Rotor shaft of a 400 W servo motor, up to 6,000 rpm. Datum: the motor's mounting face, z rearward.

- Output end: 14 h6 from z = -30 to -4, M5 thread in its end.
- Seal lip on 15 mm, between z = -2.5 and 2.5.
- Front bearing 15 x 32 x 9, z = 5.8 to 14.8, fitted from the front. A spring pushes it rearward with 117 N.
- Core: sheets and end rings with 16 mm bore, z = 21 to 79, pressed on from the rear; must carry 3.81 N·m.
- Rear bearing 12 x 28 x 8, z = 92.5 to 100.5, from the rear, held both ways.
- Encoder hub: 8 mm bore, end at z = 109, M3 screw, located by a flat 3.4 mm from the axis and 3 mm long.
- Loads: 180 N radial at z = -15, 90 N axial either way.
- Run-out to DIN SPEC 42955 N.
- 20,000 a year.

Everything slides on from one end or the other, so the diameters fall away from a single 19 mm collar. The front bearing butts against its front and the core's end ring against its rear.

Strength is no issue: 180 N on a 25.3 mm arm gives 14 MPa in the 15 mm journal. Medium-carbon C45 is chosen because it turns well and can be hardened under the seal's lip. Journals and shaft end are ground between centres for the run-out.

The core's seat is knurled to 16.08 mm and bites into the sheets' 16 mm bore. Behind it a 15 mm neck ends in the shoulder for the rear bearing, and an 11.5 mm groove takes a circlip on the bearing's other side. The last 6.2 mm are an 8 mm stub with the flat. Both threaded holes have 90° countersinks, which also serve as seats for 90° centres.

The model, in CadQuery:

```python
"""Shaft. z = 0 lies in the mounting face."""

import math
import cadquery as cq

TAP_DRILL = {2.5: 2.05, 3: 2.5, 5: 4.2}
DRILL_PAST = 1.5
END_DRILL_PAST = 3
FRONT_BEARING, REAR_BEARING = (15, 32, 9), (12, 28, 8)  # 6002 and 6001
JOURNAL_OVER = 0.005  # k5: of the C3 play of 0.018, 0.011 is left on average
SEAL = (15, 32, 5)
SEAL_AT = -2.5
SEAL_WALL = 1.5
SPRING_AT = SEAL_AT + SEAL[2] + SEAL_WALL
SPRING_ROOM = 1.8  # 90 N/mm over 1.3 gives 117 N at 1030 MPa, and 99 to 135 N within a tolerance of 0.2
FRONT_BEARING_AT = SPRING_AT + SPRING_ROOM
FRONT_BEARING_END = FRONT_BEARING_AT + FRONT_BEARING[2]
REAR_BEARING_AT = 92.5
REAR_BEARING_END = REAR_BEARING_AT + REAR_BEARING[2]
SHAFT_CLIP_GROOVE_D = 11.5
SHAFT_CLIP_GROOVE_WIDE = 1.1
STACK_AT, SHEET, SHEETS = 23, 0.5, 108
STACK = SHEET * SHEETS
STACK_END = STACK_AT + STACK
CORE_BORE = 16
CORE_OVER = 0.08
BALANCE_THICK = 2
SHAFT_D, SHAFT_OUT, SHAFT_CHAMFER, SHAFT_STEP_AT = 14, 30, 1, -4
END_SINK = 7
END_THREAD_DEEP = 12.5
COLLAR_D, NECK_D, STUB_D, STUB_PLAY, SHAFT_EDGE = 19, 15, 8, 0.006, 0.3
STUB_AT, STUB_END, STUB_THREAD_DEEP, STUB_SINK = 102.8, 109, 9, 4.5
STUB_FLAT, STUB_FLAT_LONG = 3.4, 3  # clocks the code disc


def lean(length, angle):
    return length * math.tan(math.radians(angle))


def turned(*corners):
    """A solid revolved about z, from corners (diameter, z)."""
    points = [(d / 2, z) for d, z in corners]
    return cq.Workplane("XZ").polyline(points).close().revolve(360, (0, 0, 0), (0, 1, 0))


def blind_thread(size, deep, past, sink):
    """A blind tapped hole that runs from z = 0 toward -z."""
    drill = TAP_DRILL[size]
    floor = -deep - past
    return turned((0, 0), (sink, 0), (size, (size - sink) / 2), (size, -deep), (drill, -deep), (drill, floor), (0, floor - lean(drill / 2, 20)))


SHAFT_STEPS = [
    (SHAFT_D, SHAFT_STEP_AT),
    (FRONT_BEARING[0] + JOURNAL_OVER, FRONT_BEARING_END),
    (COLLAR_D, STACK_AT - BALANCE_THICK),
    (CORE_BORE + CORE_OVER, STACK_END + BALANCE_THICK + 1),  # knurled
    (NECK_D, REAR_BEARING_AT),
    (REAR_BEARING[0] + JOURNAL_OVER, STUB_AT),
    (STUB_D - STUB_PLAY, STUB_END),
]

front_hole, rear_hole = blind_thread(5, END_THREAD_DEEP, END_DRILL_PAST, END_SINK), blind_thread(3, STUB_THREAD_DEEP, DRILL_PAST, STUB_SINK)
starts = [-SHAFT_OUT] + [end for _, end in SHAFT_STEPS]
corners = [(0, -SHAFT_OUT)]
for (d, end), start in zip(SHAFT_STEPS, starts):
    corners += [(d, start), (d, end)]
shaft = turned(*corners, (0, STUB_END))

circles = shaft.edges("%CIRCLE").vals()
rims = [max((e for e in circles if abs(e.Center().z - end) < 0.01), key=lambda e: e.radius()) for _, end in SHAFT_STEPS]
shaft = shaft.newObject(rims).chamfer(SHAFT_EDGE)
shaft = shaft.faces("<Z").edges().chamfer(SHAFT_CHAMFER)

# circlip groove
groove = (
    cq.Workplane(origin=(0, 0, REAR_BEARING_END))
    .circle(COLLAR_D / 2)
    .circle(SHAFT_CLIP_GROOVE_D / 2)
    .extrude(SHAFT_CLIP_GROOVE_WIDE)
)
flat = (
    cq.Workplane(origin=(0, STUB_FLAT, STUB_END - STUB_FLAT_LONG))
    .box(STUB_D, STUB_D, STUB_FLAT_LONG, centered=(True, False, False))
)
shaft = (
    shaft.cut(groove)
    .cut(front_hole.rotate((0, 0, 0), (1, 0, 0), 180).translate((0, 0, -SHAFT_OUT)))
    .cut(rear_hole.translate((0, 0, STUB_END)))
    .cut(flat)
)

result = shaft
```
